This cover closes the front of a humanoid's shoulder, between the chest and the arm, and one shape should serve left and right; 300 a year, indoors, with knocks from falls. From the shoulder's swing axis, with x forward and y outward, the chest's side lies at y = 8.3, with an opening that reaches 39 mm from the axis, and the shoulder turns against it by 170 degrees either way; a metal web has its front at x = 25.5, and a ring 63 mm across, centred at y = 60, has its front at x = 27.5. The arm's cheek turns in front of that ring, with its inner face at x = 29 from y = 24 outward; when the arm swings in by 15 degrees, the cheek's edge comes in to y = 15 at 35 mm below the axis. A rear cover, with screw holes at y = 13, z = ±27, ends at x = 19.

Between the ring's face and the arm's cheek there is 1.5 mm. The skin in front is therefore only 0.9 mm thick where it laps the ring, and about 1 mm over the web, with 0.5 mm left to the cheek. It is the weak place of the cover, and metal stands close behind only part of it. Past the metal the skin runs on 1 mm thick to the side wall, in a strip 4.5 mm wide round the ring and up to 7 mm beside the web; there it takes a knock alone. That is too thin for falls, and nothing stands behind the strip: from 0.5 mm outside the ring the skin must be thickened inward to 2 mm, to x = 26.5, which still clears the web by 1 mm. Elsewhere the wall is 2 mm.

Toward the chest the shape flares to a round rim 92 mm across at y = 9. Being round about the swing axis, the rim keeps a gap of at least 0.7 mm to the chest at every angle, and hides the opening there.

Upper and lower halves are alike, so the same piece turned over fits the other shoulder. It is sintered in PA12 and painted. Two 6 mm bosses take tapping screws from the rear cover, and no screw shows in front.

CAD program (CadQuery, mm):

```python
"""Shoulder lobe."""

import math
import cadquery as cq

SHOULDER_OUT = 60
MODULE_D = 58
MODULE_RING = 4  # the thickness of the plate that it is bolted to
WALL, FAR = 2, 400  # the wall of all covers
# (y, half width, half height, n)
SHOULDER_ROWS = [(9, 46, 46, 2), (12.5, 43, 45.4, 2), (16, 33.5, 44.2, 2.2), (20.5, 28.4, 42.9, 2.8), (32, 28, 40.5, 5), (44, 27.8, 38.7, 8), (58, 27.6, 37, 9)]
SHOULDER_BARREL = 38
BARREL_HALF = 28.5
ROLL_SEAT = (23.5, SHOULDER_OUT, 0)
SHOULDER_PLATE = (9, 15)
SHOULDER_WEB = (19, 25.5)
RING_C = 31.5
SHOULDER_SEAM = 19
HALVES_SPOTS = [(13, 27), (13, -27)]
HALVES_POST, HALVES_CLEAR, HALVES_PILOT = 6, 2.6, 1.7
HALVES_LENGTH, HALVES_GRIP = 9.5, 3


def front(x):
    """The workplane at x on which (u, v) is (y, z)."""
    return cq.Workplane("YZ", origin=(x, 0, 0))


def belt(plane, *circles):
    """Draws the outline of a belt round these circles (u, v, radius); they stand counter-clockwise."""
    runs = []
    for a, b in zip(circles, circles[1:] + circles[:1]):
        out = math.atan2(b[1] - a[1], b[0] - a[0]) - math.acos((a[2] - b[2]) / math.dist(a[:2], b[:2]))
        runs.append(out)

    def on(c, t):
        return (c[0] + c[2] * math.cos(t), c[1] + c[2] * math.sin(t))

    sketch = plane.moveTo(*on(circles[0], runs[-1]))
    for k, c in enumerate(circles):
        sweep = (runs[k] - runs[k - 1]) % math.tau
        if c[2]:
            sketch = sketch.threePointArc(on(c, runs[k - 1] + sweep / 2), on(c, runs[k]))
        sketch = sketch.lineTo(*on(circles[(k + 1) % len(circles)], runs[k]))
    return sketch.close()


def section(y, half, high, n):
    """The outline across Y at y. n: 2 an ellipse, 3 full, 6 nearly square."""
    edges = []
    turns = [k * math.pi / 200 for k in range(201)]
    unit = [(math.copysign(abs(math.cos(t)) ** (2 / n), math.cos(t)) * (k != 100), math.sin(t) ** (2 / n) * (k < 200)) for k, t in enumerate(turns)]
    for side in (1, -1):
        fine = [(-half * across, side * high * rise) for across, rise in unit]
        run = [0]
        for a, b in zip(fine, fine[1:]):
            run.append(run[-1] + math.dist(a, b))
        points, i = [fine[0]], 0
        for k in range(1, 14):
            s = run[-1] * k / 14
            while run[i + 1] <= s:
                i += 1
            points.append([a + (b - a) * (s - run[i]) / (run[i + 1] - run[i]) for a, b in zip(fine[i], fine[i + 1])])
        points.append(fine[-1])
        ways = [cq.Vector(0, 0, way * side * run[-1] / 14) for way in (1, -1)]
        edges.append(cq.Edge.makeSpline([cq.Vector(x, y, z) for x, z in points], tangents=ways, parameters=list(range(15)), scale=False))
    return cq.Wire.assembleEdges(edges)


def even(rows):
    """Rows at even steps, on curves that pass through the given ones and never overshoot them."""
    steps = [math.hypot(b[0] - a[0], max(abs(v - u) for u, v in zip(a[1:3], b[1:3]))) for a, b in zip(rows, rows[1:])]
    rates = [[(v - u) / h for u, v in zip(a, b)] for a, b, h in zip(rows, rows[1:], steps)]
    slopes = [rates[0], *([2 * p * q / (p + q) if p * q > 0 else 0 for p, q in zip(a, b)] for a, b in zip(rates, rates[1:])), rates[-1]]
    out, count = [], min(max(round(sum(steps) / 11), 14), 36)
    for i in range(count):
        s, k = i * sum(steps) / (count - 1), 0
        while k < len(steps) - 1 and s > steps[k]:
            s, k = s - steps[k], k + 1
        t, h = s / steps[k], steps[k]
        out.append([(1 + 2 * t) * (1 - t) ** 2 * a + t * (1 - t) ** 2 * h * p + t * t * (3 - 2 * t) * b + t * t * (t - 1) * h * q
                    for a, b, p, q in zip(rows[k], rows[k + 1], slopes[k], slopes[k + 1])])
    return out


def body(rows, wall=0.0):
    """A smooth solid along Y through rows (y, half width, half height, n).
    With wall: the room inside, which runs past the open ends."""
    inner = []
    for k, r in enumerate(rows):
        a, b = rows[max(k - 1, 0)], rows[min(k + 1, len(rows) - 1)]
        half, high = (r[i] - wall * math.hypot(1, min(abs(b[i] - a[i]) / (b[0] - a[0]), 3)) for i in (1, 2))
        inner.append((r[0], half, high, r[3]))
    inner[0] = (inner[0][0] - wall / 4, *inner[0][1:])
    inner[-1] = (inner[-1][0] + wall / 4, *inner[-1][1:])
    return cq.Solid.makeLoft([section(*r) for r in even(inner)])


def shoulder_body(w=0.0):
    barrel = belt(front(w - BARREL_HALF), (SHOULDER_OUT, 0, SHOULDER_BARREL - w), (33, 28.5, 6 - w), (33, -28.5, 6 - w)).extrude(2 * BARREL_HALF - 1.5 * w)
    return barrel.union(body(SHOULDER_ROWS, w), clean=False)


def shoulder_outline(plane, grow=0.0):
    return belt(plane, (SHOULDER_OUT, 0, RING_C + grow), (SHOULDER_PLATE[0] - grow, 19 + grow, 0), (SHOULDER_PLATE[0] - grow, -19 - grow, 0))


# A cover: its skin, less the room inside, in which its bosses stand
posts = front(0).pushPoints(HALVES_SPOTS).circle(HALVES_POST / 2).extrude(FAR)
room = shoulder_body(WALL).cut(posts, clean=False)
shell = shoulder_body().cut(room, clean=False)

# The seat of the roll module, the web and the module's ring
seat = cq.Workplane("YZ", origin=ROLL_SEAT).circle(MODULE_D / 2 + 0.3).extrude(10, both=True)
web = shoulder_outline(front(0), 0.2).extrude(SHOULDER_WEB[1] + 0.1)
ring = cq.Workplane("YZ", origin=ROLL_SEAT).circle(RING_C + 0.2).extrude(MODULE_RING + 0.1)
shell = shell.cut(seat, clean=False).cut(web, clean=False).cut(ring, clean=False)

# Clearance and pilot holes for the tapping screws that join the halves
clear = front(0).pushPoints(HALVES_SPOTS).circle(HALVES_CLEAR / 2).extrude(SHOULDER_SEAM + 0.1)
pilot = front(0).pushPoints(HALVES_SPOTS).circle(HALVES_PILOT / 2).extrude(SHOULDER_SEAM - HALVES_GRIP + HALVES_LENGTH + 0.8)
shell = shell.cut(clear, clean=False).cut(pilot, clean=False)

# The lobe is the part of the shell beyond the seam
beyond = cq.Workplane("XY").box(FAR - SHOULDER_SEAM, 2 * FAR, 2 * FAR, centered=(False, True, True)).translate((SHOULDER_SEAM, 0, 0))
result = shell.intersect(beyond, clean=False)
```
